Eighty times a year we need the piece that joins a drone's round arm to the housing under its motor. All distances run along the arm from the motor's axis. The arm tube, 32 mm outside and 30 inside, ends at 70.5 and has a 3 mm cross hole in its underside at 84. The housing has a 20.0 mm bore from its rim at 45.5 in to 31.5, with a 3 mm pin coming down from above at 38. The two pins set length and angle. Two 3.2 mm power wires and a 2 mm signal lead pass through the middle and must not touch a sharp edge or a pin. The rotor lifts with up to 56 N and twists with 1.8 N m. The joint sits outdoors in salt spray and in the rotor's wash, so it should be smooth.

A round tube must become a thinner round neck, so this is a turned piece: 6061-T6, worked from both ends and anodised black.

The tube end has a 32.3 mm seat, 28 mm deep, for drawn tube and adhesive. The outside there is 40 mm, which leaves 3.85 mm of wall to grip a pressed pin. A 5 mm long pin, flush outside, ends level with the tube's bore and stays off the wires.

Beyond the seat the outside rounds off by a 16 mm radius into a neck of 19.9 mm, which slips into the housing with 0.1 mm for adhesive. Inside, a cone leads the wires from 31 mm down to a 14 mm bore. The neck's wall is then 2.95 mm. At its root the thrust makes 56 N x 48 mm = 2.7 N m. With the rotor's 1.8 N m at right angles to it that is under 6 MPa, so handling knocks matter more than flight.

The pin holes are reamed in a jig: 2.97 mm where the pin is pressed, 3.03 where it passes from the housing.

The model, in build123d:

```python
"""End sleeve. Z runs from its tube end, 98 mm from the motor's axis, toward the motor; x points down.

REACH (the motor's axis), SLEEVE_U and SLEEVE_PIN_U are measured from the drone's middle, CUP_PIN_X from the motor's axis.
"""

import math
from build123d import *

REACH = 600
PIN_HOLE, PIN_SLIP = 2.97, 3.03  # reamed in metal: for a pressed pin, and where it passes into the mating piece
TUBE_PLAY = 0.3
TUBE_D = 32
SLEEVE_U = 502
SLEEVE_PIN_U = 516
TUBE_SEAT = TUBE_D + TUBE_PLAY
SLEEVE_D, SLEEVE_STRAIGHT, SLEEVE_ROUND, NECK_D, SLEEVE_L = 40, 35, 16, 19.9, 66
SLEEVE_NECK = SLEEVE_STRAIGHT + math.sqrt(SLEEVE_ROUND**2 - (SLEEVE_ROUND - (SLEEVE_D - NECK_D) / 2) ** 2)
SLEEVE_IN = ((TUBE_SEAT, 0, 0.5), (TUBE_SEAT, 28), (31, 28), (31, 42), (14, 48), (14, SLEEVE_L, 0.5))
CUP_PIN_X = -38


def peg(diameter, start, direction, length):
    return Solid.make_cylinder(diameter / 2, length, Plane(start, z_dir=direction))


def chamfered(side, inside=False):
    """One side of a turned piece as (diameter, z), with its chamfers drawn out."""
    into = 9 if inside else -9
    chain = [(side[0][0] + into, side[0][1]), *side, (side[-1][0] + into, side[-1][1])]
    points = []
    for before, here, after in zip(chain, chain[1:], chain[2:]):
        if len(here) == 2:
            points.append(here)
            continue
        for other in (before, after):
            step = Vector((other[0] - here[0]) / 2, other[1] - here[1]).normalized() * here[2]
            points.append((round(here[0] + 2 * step.X, 3), round(here[1] + step.Y, 3)))
    return points


outer, neck = SLEEVE_D / 2, NECK_D / 2
with BuildPart() as part:
    with BuildSketch(Plane.XZ):
        with BuildLine():
            nose = TangentArc((outer, SLEEVE_STRAIGHT), (neck, SLEEVE_NECK), tangent=(0, 1))
            bore = [(d / 2, z) for d, z in chamfered(SLEEVE_IN, True)]
            Polyline(nose @ 1, (neck, SLEEVE_L - 0.5), (neck - 0.5, SLEEVE_L), *bore[::-1], (outer - 0.8, 0), (outer, 0.8), nose @ 0)
        make_face()
    revolve(axis=Axis.Z)
    add(peg(PIN_HOLE, (0, 0, SLEEVE_PIN_U - SLEEVE_U), (1, 0, 0), SLEEVE_D), mode=Mode.SUBTRACT)
    add(peg(PIN_SLIP, (0, 0, REACH + CUP_PIN_X - SLEEVE_U), (-1, 0, 0), SLEEVE_D), mode=Mode.SUBTRACT)

result = part.part
```
